Ballast for the foot of a sailing drone's keel comes in two halves that close on the fin. This is the half that receives the bolts. Ten a year.

Datum: centre of the fin's toe at the fin's lower end; x aft, z up, y = 0 on the joint between the halves (mm).

- The toe is 54 long, 36 high and 12 thick, half of it on this side, with 5 radii at its upper corners. The fin's lower end, which lands on the ballast, runs from x = -45 to 85 and is up to 16 thick. The fin is aluminium, the bolts are stainless steel.
- M8 bolts come square through the other half and reach 22 past the joint: at x = ±14, z = -20, through the toe, and at x = ±125, z = -41.
- Mass of this half: at least 5.5 kg.
- Room: 100 below the fin's end, 55 to the side, 550 in length.
- It moves through water at up to 4 knots and must cause little drag. When the boat lies flat, the bolts carry the weight.
- Fresh or brackish water, occasional grounding.

Cast iron packs about 6.5 kg into this half and holds a thread, which lead would not do well. Sand casting needs only a simple pattern, and the flat joint is the natural parting face. That face is milled so the halves close tightly. The pocket and the flat top are milled too: sand casting can't hold the toe's 0.05 mm of play, and the top stands square to the parting face, so the pattern needs taper there.

The pair forms a streamlined body 480 mm long and 90 mm across. Its nose is elliptic over 170 mm, and one long arc runs back to a 12 mm tail. The top is cut flat 41 mm above the axis, where the fin lands. The body reaches 86 mm below the fin.

A pocket 65 × 38 mm and 6.05 mm deep takes half the toe; its extra length clears the toe's radii. The four M8 threads run 25 mm deep in 29 mm holes. At the two end bolts about 7 mm of iron remains behind the hole, so no thread opens to the water. Paint covers all but the fitted faces. These are bedded in polyurethane sealant, which keeps the water from between iron and aluminium. It also fills the gap of up to 0.8 mm under the fin's last 10 mm, where the flat has run out.

The model, in build123d:

```python
"""Starboard bulb, at y > 0. The origin is the tip of the nose, on the body's axis; the brief's datum lies at x = 195, z = 41."""

from build123d import *

BULB_D, BULB_L, BULB_FLAT, BULB_NOSE = 90, 480, 41, 150  # BULB_NOSE: ahead of the fin's tip
BULB_FULL_X, BULB_TAIL_D = 170, 12
FIN_TIP = (50, 180, 16)
TENON_R = 5
TOE_X, TOE_L, TOE_T, TOE_H = 95, 54, 12, 36
KEEL_BOLT_PITCH = 28
TOE_BOLT_Z = 20
BULB_THREAD_L = 25
TOE_BOLT_X = [TOE_X + KEEL_BOLT_PITCH * k for k in (-0.5, 0.5)]
BULB_POCKET, BULB_END_BOLT_X = (TOE_L + 2 * TENON_R + 1, TOE_H + 2, TOE_T / 2 + 0.05), (70, 320)


def bulb_form():
    """An elliptic nose and a tail of one arc."""
    with BuildPart() as form:
        with BuildSketch(Plane.XY):
            with BuildLine():
                EllipticalCenterArc((BULB_FULL_X, 0), BULB_FULL_X, BULB_D / 2, start_angle=90, arc_size=90)
                TangentArc((BULB_FULL_X, BULB_D / 2), (BULB_L, BULB_TAIL_D / 2), tangent=(1, 0))
                Polyline((BULB_L, BULB_TAIL_D / 2), (BULB_L, 0), (0, 0))
            make_face()
        revolve(axis=Axis.X)
    return form.part.rotate(Axis.X, 90)


def bulb_x(x):
    """Where a place on the fin lies along the bulb."""
    return x - FIN_TIP[0] + BULB_NOSE


def bulb_bolts():
    """(x, z) on the bulb: two through the fin's toe, and one toward each end."""
    return [(bulb_x(x), BULB_FLAT - TOE_BOLT_Z) for x in TOE_BOLT_X] + [(x, 0) for x in BULB_END_BOLT_X]


def bulb_pocket():
    """The room for the fin's toe, open to the top."""
    with BuildSketch() as pocket:
        with Locations((bulb_x(TOE_X), BULB_FLAT)):
            RectangleRounded(BULB_POCKET[0], 2 * BULB_POCKET[1], 7)
    return pocket.sketch


def bulb_half(side):
    with BuildPart() as half:
        add(bulb_form())
        with Locations((0, 0, BULB_FLAT)):
            Box(BULB_L, BULB_D, BULB_D, align=(Align.MIN, Align.MIN if side > 0 else Align.MAX, Align.MAX), mode=Mode.INTERSECT)
        with BuildSketch(Plane.XZ):
            add(bulb_pocket())
        extrude(amount=BULB_POCKET[2], both=True, mode=Mode.SUBTRACT)
    return half.part


with BuildPart() as bulb:
    add(bulb_half(1))
    for d, depth in ((8, BULB_THREAD_L), (6.8, BULB_THREAD_L + 4)):  # M8
        with BuildSketch(Plane.XZ):
            with Locations(*bulb_bolts()):
                Circle(d / 2)
        extrude(amount=-depth, mode=Mode.SUBTRACT)

result = bulb.part
```
